- Outer half of a shuffling toy's left boot. Datum: the floor, the boot's seam plane, and the ankle axis for fore and aft.
- The inner half closes at the seam plane; two 2.3 x 8 screws come from its side, one through the pawl's pivot and one 39.5 mm ahead and 30.5 mm up.
- Two ankle pins, 3 x 45 mm, lie across the seam 25 mm up, at 0 and 12 mm behind. The links' hubs on them reach 5 mm each side. The links leave through the boot's top and swing 6.9° each way; the front one is up to 14.4 mm wide, the rear one 8 mm, and both reach 1.5 mm from the seam into this half. The front one is driven, and the rear one only keeps the foot level.
- A pawl, 3 mm thick with a 4.9 mm bore, swings on the seam plane 34.4 mm behind and 16.6 mm up.
- The sole ends 8 mm up. Its hooks, 6 mm long, stand 17 mm ahead and 10 mm behind, with shanks out to 12.3 mm and undersides 9.7 mm up.
- Rollers of 14 x 16 mm turn 31 mm ahead and 24 mm behind, 7 mm up, on 2 x 30 mm axles that lie in open saddles of the sole.
- A child's push puts up to 35 N on the foot, fore and aft at the floor.
- 60,000 a year.

The 35 N at the floor act 25 mm below the pins, which stand 12 mm apart, so each pin takes 35 x 25/12 = 73 N up or down. The rear link can only push or pull along its length, so the front pin also takes the 35 N fore and aft: √(73² + 35²) = 81 N in all. The other half shares these loads. ABS bosses of 6 mm, stiffened by the steel pins inside them, carry that. They start 5.2 mm from the seam and leave the hubs 0.2 mm of play. Their blind holes end 22.8 mm from the seam, so the closed boot traps the pins.

The shell is moulded with 1.6 mm walls and a 1.45 mm floor. Its floor is open to 9.2 mm from the seam for the rollers. Beyond that it passes about 0.1 mm over the axles and shuts their saddles. Two notches out to 12.5 mm take the shanks of the sole's hooks and hold them fore and aft.

The rear screw post doubles as the pawl's pivot. It is 4.6 mm across, has a shoulder 1.7 mm from the seam and runs 2.9 mm past it into the other half. A second post at the toe locates the front. In the top, a slot 35 mm long lets the links swing.

CAD program (build123d, mm):

```python
"""Left boot outer."""

import math
from bisect import bisect
from functools import cache, partial
from itertools import accumulate
from build123d import *

INNER, OUTER = -1, 1  # halves of the left boot
WALL = 1.6
RIB = 1.2
COVE = WALL / 2  # radius of the inside corners between walls
SHUT_OFF = 3  # lean of an opening's edges, where the mould's cavity shuts on its core
SCREW = 2.3
NEST, WELL_FLOOR = 1.2, 3.0
NEST_PLAY, NEST_SLOT = 0.15, 0.6  # a slotted nest is so much longer than wide
ANKLE_Z = 25
STAY_Y = 12  # second side of each leg's parallelogram
ROD_D = 3
LINK_HALF = 7.2
BOOT = [(-48.5, 41, 28.5, 2.8), (-20, 45.6, 28.5, 2.6), (-10, 50.5, 28.5, 2.5), (0, 52, 28.5, 2.5), (12, 50, 28, 2.5), (43, 44, 27.5, 2.5)]
BOOT_ENDS, BOOT_WAIST, BOOT_BOTTOM = ((23, 2.45), (26, 2.4)), 10, 8
BOOT_MOUTH, BOOT_NOTCH = 9.2, 12.5  # half widths of the floor's opening, and of its notches for the sole's hooks
BOOT_LUGS, BOOT_LUG_D, BOOT_LUG_Z = (-26, -10, 6, 22), 11, 17
INSTEP_AT, INSTEP_SLOPE = (-32, 44), 40
INSTEP = [([(11.4, 22), (13.6, -12)], 0.6), ([(7.8, 23), (7.8, -5)], 1.2), ([(0, 1.4), (8.6, 1), (15, -11), (15, -14), (0, -14.4)], 1.7)]
INSTEP_TILE = [(0, -2.6), (7, -3), (12, -11.4), (0, -11.8)]
TOE_SCREW = (-39.5, 30.5)
PAWL_AT, ANKLE_PIN, ANKLE_HUB = (34.4, 16.6), 45, 5
SOLE_HOOKS, HOOK_HALF, PAWL_GAP = (-17, 10), 3, 1.7
PAWL_STOP = (24.5, 28.5, 19.7)
ROLLER_Y = (-31, 24)
X, Y, Z = Vector(1, 0, 0), Vector(0, 1, 0), Vector(0, 0, 1)
add = partial(add, clean=False)


def sin(degrees):
    return math.sin(math.radians(degrees))


def cos(degrees):
    return math.cos(math.radians(degrees))


def tan(degrees):
    return math.tan(math.radians(degrees))


def arch(s, a0, a1, high, n, base, slope, tilt):
    """A half section at s, from a0 to a1 across. n: 2 an ellipse, 3 full, 6 nearly square. It leans in by slope, the draft."""
    mid, half, high = (a0 + a1) / 2, (a1 - a0) / 2, high - base
    lean = min(slope * high, 0.6 * half)
    turns = [k * math.pi / 200 for k in range(201)]
    rise = [math.sin(t) ** (2 / n) if 0 < k < 200 else 0 for k, t in enumerate(turns)]
    fine = [(mid + (half - lean * r) * math.copysign(abs(math.cos(t)) ** (2 / n), math.cos(t)), base + high * r) for t, r in zip(turns, rise)]
    run = [0, *accumulate(math.dist(a, b) for a, b in zip(fine, fine[1:]))]
    spots = [(bisect(run, far := run[-1] * k / 14) - 1, far) for k in range(1, 14)]
    flat = [fine[0], *([p + (q - p) * (far - run[i]) / (run[i + 1] - run[i]) for p, q in zip(fine[i], fine[i + 1])] for i, far in spots), fine[-1]]
    points = [Vector(s - tilt * h, a, h) for a, h in flat]
    ways = [Vector(-tilt * way * high, -lean, way * high).normalized() * (run[-1] / 14) for way in (1, -1)]
    return Edge.make_spline(points, ways, parameters=list(range(15)), scale=False)


def closing(row, depth, power):
    """Rows that close an end over depth: a dome of that fullness, or with power 0 a flat end with an edge radius."""
    s, a0, a1, high, n = row
    mid, half, cone, out = (a0 + a1) / 2, (a1 - a0) / 2, min(0.04 * high / abs(depth), 0.3), []
    for f in (0.07, 0.15, 0.3, 0.45, 0.6, 0.72, 0.82, 0.9, 0.95, 0.985, 1) if power else (0.3, 0.6, 0.8, 0.93, 1):
        if power:
            out.append((s + depth * ((1 - cone) * (1 - (1 - f**power) ** (1 / power)) + cone * f), mid - half * f, mid + half * f, high * f, n))
        else:
            edge = abs(depth) * (1 - f)
            out.append((s + depth * (1 - math.sqrt(1 - f * f)), a0 + edge, a1 - edge, high - edge, n))
    return out


def even(rows, ease, count=26, fine=8):
    """Rows at even steps along the given ones, with the corners between them eased over that length."""
    steps = [math.hypot(b[0] - a[0], max(abs(v - u) for u, v in zip(a[1:4], b[1:4]))) for a, b in zip(rows, rows[1:])]
    run, last, line = [0, *accumulate(steps)], (count - 1) * fine, []
    for i in range(last + 1):
        k = min(bisect(run, far := run[-1] * i / last), len(steps)) - 1
        line.append([p + (q - p) * (far - run[k]) / steps[k] for p, q in zip(rows[k], rows[k + 1])])
    for _ in range(round(2 * (ease * last / run[-1]) ** 2)):
        line[1:-1] = [[(p + 2 * q + r) / 4 for p, q, r in zip(*three)] for three in zip(line, line[1:], line[2:])]
    return line[::fine]


def body(rows, wall=0.0, start=None, end=None, at=Plane.XY, base=None, tilt=0.0, ease=4.0):
    """A smooth half body that stands on the plane at, through rows (along, from, to across, height, fullness).
    start, end: (depth, fullness) closes that end. With wall: the room inside it (negative: a skin that much proud of it)."""
    slope = lambda k, i: (rows[min(k + 1, len(rows) - 1)][i] - rows[max(k - 1, 0)][i]) / (rows[min(k + 1, len(rows) - 1)][0] - rows[max(k - 1, 0)][0])
    laid = [(r[0], *(r[i] + way * wall * math.hypot(1, slope(k, i)) for i, way in ((1, 1), (2, -1), (3, -1))), r[4]) for k, r in enumerate(rows)]
    for way, how in ((1, start), (-1, end)):
        first, *rest = laid[::way]
        if how:
            laid = (closing((first[0] + way * wall, *first[1:]), way * max(how[0] - wall, 1), how[1]) + rest)[::way]
    laid = even(laid, ease)
    base = -1.0 * (wall > 0) if base is None else base
    near = [(laid[max(k - 1, 0)], laid[min(k + 1, len(laid) - 1)]) for k in range(len(laid))]
    steep = [min(math.hypot(1, max(abs(b[1] - a[1]), abs(b[2] - a[2])) / (b[0] - a[0])), 5) for a, b in near]
    skin = Shell.make_loft([Wire([at * arch(*r, base, tan(1.5) * s, tan(tilt))]) for r, s in zip(laid, steep)]).face()
    *rims, first, last = sorted(skin.edges(), key=lambda edge: at.to_local_coords(edge @ 0.5).Z)
    chords = [Edge.make_line(edge @ 0, edge @ 1) for edge in (first, last)]
    return Solid(Shell([skin, Face(Wire([*rims, *chords])), *(Face(Wire(pair)) for pair in zip((first, last), chords))]))


def spot(axis, u, v, level):
    """The point at that level along an axis; u and v are the two other coordinates, in the order x, y, z."""
    return Vector(level, u, v) if axis is X else Vector(u, level, v) if axis is Y else Vector(u, v, level)


def outline(axis, points, level, r=0.0, inset=0.0):
    """A closed outline through corners (u, v) or (u, v, radius), moved in by inset."""
    corners = [Vector(p[0], p[1]) for p in points]
    hand = math.copysign(1, sum(a.cross(b).Z for a, b in zip(corners, corners[1:] + corners[:1])))
    bends = []
    for k, corner in enumerate(corners):
        a, b = (corner - corners[k - 1]).normalized(), (corners[(k + 1) % len(corners)] - corner).normalized()
        turn, radius = math.atan2(a.cross(b).Z, a.dot(b)), points[k][2] if len(points[k]) > 2 else r
        corner += Z.cross(a + b) * (hand * inset / (1 + a.dot(b)))
        radius = radius and max(radius - inset * math.copysign(1, turn * hand), 0.15)
        leg, rise = radius * abs(math.tan(turn / 2)), radius / math.cos(turn / 2) - radius
        bends.append([spot(axis, p.X, p.Y, level)
            for p in ((corner - a * leg, corner + (b - a).normalized() * rise, corner + b * leg) if leg > 1e-6 else (corner,))])
    edges = []
    for before, bend in zip(bends[-1:] + bends, bends):
        edges += [Edge.make_line(before[-1], bend[0])] + ([Edge.make_three_point_arc(*bend)] if len(bend) > 1 else [])
    return edges


def prism(axis, points, start, end, draft=1.0, r=0.0, inset=0.0):
    """An outline drawn at start and extruded along an axis to end; it narrows by the draft."""
    near, far = outline(axis, points, start, r, inset), outline(axis, points, end, r, inset + abs(end - start) * tan(draft))
    if not draft:
        return Solid.extrude(Face(Wire(near)), axis * (end - start))
    sides = []
    for a, b in zip(near, far):
        if a.geom_type == GeomType.LINE:
            sides.append(Face(Wire.make_polygon([a @ 0, a @ 1, b @ 1, b @ 0])))
        elif abs(abs((b.arc_center - a.arc_center).dot(axis)) - (b.arc_center - a.arc_center).length) < 1e-11:
            way = (a @ 0 - a.arc_center).cross(a % 0)
            sides.append(Face.revolve(Edge.make_line(a @ 0, b @ 0), math.degrees(a.length / a.radius), Axis(a.arc_center, way)))
        else:
            sides.append(Face.make_surface_from_curves(a, b))
    return Solid(Shell([Face(Wire(near)), Face(Wire(far)), *sides]))


def rod(axis, at, d, start, end, draft=0.5):
    """A round boss or core pin, d across at start."""
    place, length = Plane(spot(axis, *at, start), z_dir=axis * math.copysign(1, end - start), x_dir=spot(axis, 3, 4, 0)), abs(end - start)
    return Solid.make_cone(d / 2, d / 2 - length * tan(draft), length, place) if draft else Solid.make_cylinder(d / 2, length, place)


def box(u0, u1, v0, v1):
    return [(u0, v0), (u1, v0), (u1, v1), (u0, v1)]


def flipped(points, hand=-1):
    return [(hand * p[0], *p[1:]) for p in points]


def both(points):
    """A symmetric outline from its left half."""
    return [*points, *flipped([p for p in points[::-1] if p[0]])]


def cut(*tools):
    add(list(tools), mode=Mode.SUBTRACT)


def panel(tool, skin, way, r=0.0):
    """What a proud skin leaves of a tool, with the edge of its face rounded."""
    pad = (tool & skin).solid()
    if not r:
        return pad
    face = max((f for f in pad.faces() if f.geom_type not in (GeomType.PLANE, GeomType.CONE, GeomType.CYLINDER)),
        key=lambda f: f.area * f.normal_at().dot(way))
    return pad.fillet(r, face.outer_wire().edges())


def depth(solid, axis, at):
    """How far a solid reaches from the parting along an axis."""
    return max(abs(point.dot(axis)) for point, _ in solid.find_intersection_points(Axis(spot(axis, *at, 0), axis)))


def rib(axis, points, side, end=45.0, start=-0.4):
    """A rib that grows thicker from the parting toward the wall."""
    return prism(axis, points, side * start, side * end, -0.5)


def flat_face(solid, way):
    """The plane face that looks most nearly that way."""
    return max(solid.faces().filter_by(GeomType.PLANE), key=lambda face: face.normal_at().dot(way))


def slot_outline(at, toward, wide, long):
    """The outline of a slot that points toward a place."""
    turn = math.degrees(math.atan2(toward[1] - at[1], toward[0] - at[0]))
    return [(at[0] + u * cos(turn) - v * sin(turn), at[1] + u * sin(turn) + v * cos(turn), wide / 2 - 0.1)
        for u, v in box(-long / 2, long / 2, -wide / 2, wide / 2)]


def pilot(axis, at, d, mouth, end):
    """The cored hole that a tapping screw cuts its thread in."""
    return rod(axis, at, round(0.8 * d, 1) + 0.05, mouth, end)


def bosses(axis, places, side, heads, room, d=SCREW, gap=0.0, datum=None):
    """Takes the screw bosses out of a shell's room: wells in the half that the heads go in, cored pilots in the other.
    With gap their shoulders stop short of the parting, and the pawl lies between them on the thinner post. Nests far from a datum are slots, which take up unlike shrinkage."""
    solids, holes = [], []
    for at in places:
        far = depth(room, axis, at)
        if side == heads:
            solids.append(rod(axis, at, 2 * d + 2.6, side * (gap or -0.4), side * (far + 8), -0.5))
            wide, levels = 2 * d + NEST_PLAY, (side * (gap - 0.8), side * (gap + NEST))
            slotted = datum and math.dist(at, datum) > 10 * d
            holes.append(prism(axis, slot_outline(at, datum, wide, wide + NEST_SLOT), *levels, 0.5) if slotted else rod(axis, at, wide, *levels))
        else:
            solids.append(rod(axis, at, 2 * d + 0.3 * (not gap) - 0.8 * tan(0.5), -side * 0.4, side * (gap + 1 if gap else far + 8), -0.5))
            solids += [rod(axis, at, 2 * d + 1.4, side * gap, side * (far + 8), -0.5)] * bool(gap)
            holes.append(pilot(axis, at, d, heads * (gap + NEST + 0.1), side * min(far - 0.6, 8 * d - gap - NEST)))
    cut(*solids)
    add(holes)


def wells(axis, places, heads, d=SCREW, gap=0.0, clearance=0.2):
    """The holes that take the screws' heads and shanks."""
    cut(*(rod(axis, at, d + clearance, heads * (gap + 0.5), heads * (gap + 5), 0) for at in places))
    cut(*(rod(axis, at, 2 * d + 0.2, heads * (gap + WELL_FLOOR), heads * 45, -0.5) for at in places))


def spigots(axis, places, heads, d=SCREW, gap=0.0):
    """The ends of the pilot bosses, which stand over the parting and locate the other shell."""
    end = heads * (gap + NEST)
    return [rod(axis, at, 2 * d, 0, end) - pilot(axis, at, d, end + heads * 0.1, -end) for at in places]


@cache
def boot(side, wall=0.0):
    half = body([(y, BOOT_WAIST - high, BOOT_WAIST + high, wide, n) for y, high, wide, n in BOOT], wall, *BOOT_ENDS,
        at=Plane((0, 0, 0), x_dir=Y, z_dir=X))
    return half if side == OUTER else half.mirror(Plane.YZ)


def boot_floor(side, z, slope):
    """All that lies under a face of the boot's floor, which slopes for draft."""
    return prism(Y, [(-side * 2, z - 2 * tan(slope)), (side * 35, z + 35 * tan(slope)), (side * 35, -60), (-side * 2, -60)], -60, 60, 0)


@cache
def boot_outside(side):
    instep = Pos(0, *INSTEP_AT) * Rot(INSTEP_SLOPE, 0, 0)
    with BuildPart() as outside:
        add(boot(side))
        for points, proud in INSTEP:
            add((instep * prism(Z, both(points), -8, 8, 20, 1.5, -3.8) & boot(side, -proud)).solid())
        add((instep * prism(Z, both(INSTEP_TILE), -2, 8, 10, 1.2, -1.1) & boot(side, -2.2)).solid())
        add([panel(rod(X, (y, BOOT_LUG_Z), BOOT_LUG_D + 0.4, side * 12, side * 35, 1), boot(side, -1.2), X * side, 0.8) for y in BOOT_LUGS])
        cut(boot_floor(side, BOOT_BOTTOM, 0.6))
        if side == INNER:
            wells(X, [TOE_SCREW], INNER)
            wells(X, [PAWL_AT], INNER, gap=PAWL_GAP)
    return outside.part


@cache
def boot_inside(side):
    room = boot(side, WALL)
    with BuildPart() as inside:
        add(room)
        cut(boot_floor(side, BOOT_BOTTOM + WALL - 0.15, 0.6))
        fillet([edge for edge in flat_face(inside.part, -Z).edges() if side * (edge @ 0.5).X > 0], COVE)
        cut(*(rod(X, (y, ANKLE_Z), 6, side * (ANKLE_HUB + 0.2), side * 35, -0.5) for y in (0, STAY_Y)))
        if side == INNER:  # keeps the pawl from falling over centre when the toy is turned up
            cut(rib(X, box(*PAWL_STOP, PAWL_STOP[2] + RIB), side))
        bosses(X, [TOE_SCREW], side, INNER, room)
        bosses(X, [PAWL_AT], side, INNER, room, gap=PAWL_GAP)
        add([rod(X, (y, ANKLE_Z), ROD_D + 0.02, side * (ANKLE_PIN / 2 + 0.3), 0, -0.5) for y in (0, STAY_Y)])
        add(prism(X, box(ROLLER_Y[0] - 8.8, ROLLER_Y[1] + 8.8, 5, BOOT_BOTTOM + 3), side * BOOT_MOUTH, -side, -SHUT_OFF))  # open to the rollers
        for y in SOLE_HOOKS:  # notches with a lead-in hold the sole's hooks fore and aft
            add(prism(X, box(y - HOOK_HALF - 0.3, y + HOOK_HALF + 0.3, 5.5, BOOT_BOTTOM + 2.6), -side, side * BOOT_NOTCH, 1))
            add(prism(X, box(y - HOOK_HALF - 1, y + HOOK_HALF + 1, 6, BOOT_BOTTOM + 2.8), side * (BOOT_MOUTH - 0.2), side * (BOOT_MOUTH + 0.8), 45))
        add(prism(X, box(-LINK_HALF - 5.6, STAY_Y + 10.3, 49, 68), -side, side * (2.4 if side == OUTER else 7.4), SHUT_OFF))  # way for the links
    return inside.part


def boot_spigots():
    return spigots(X, [TOE_SCREW], INNER) + spigots(X, [PAWL_AT], INNER, gap=PAWL_GAP)


@cache
def make_left_boot_outer():
    with BuildPart() as shell:
        add(boot_outside(OUTER))
        cut(boot_inside(OUTER))
        add(boot_spigots())
    return shell.part


result = make_left_boot_outer()
```
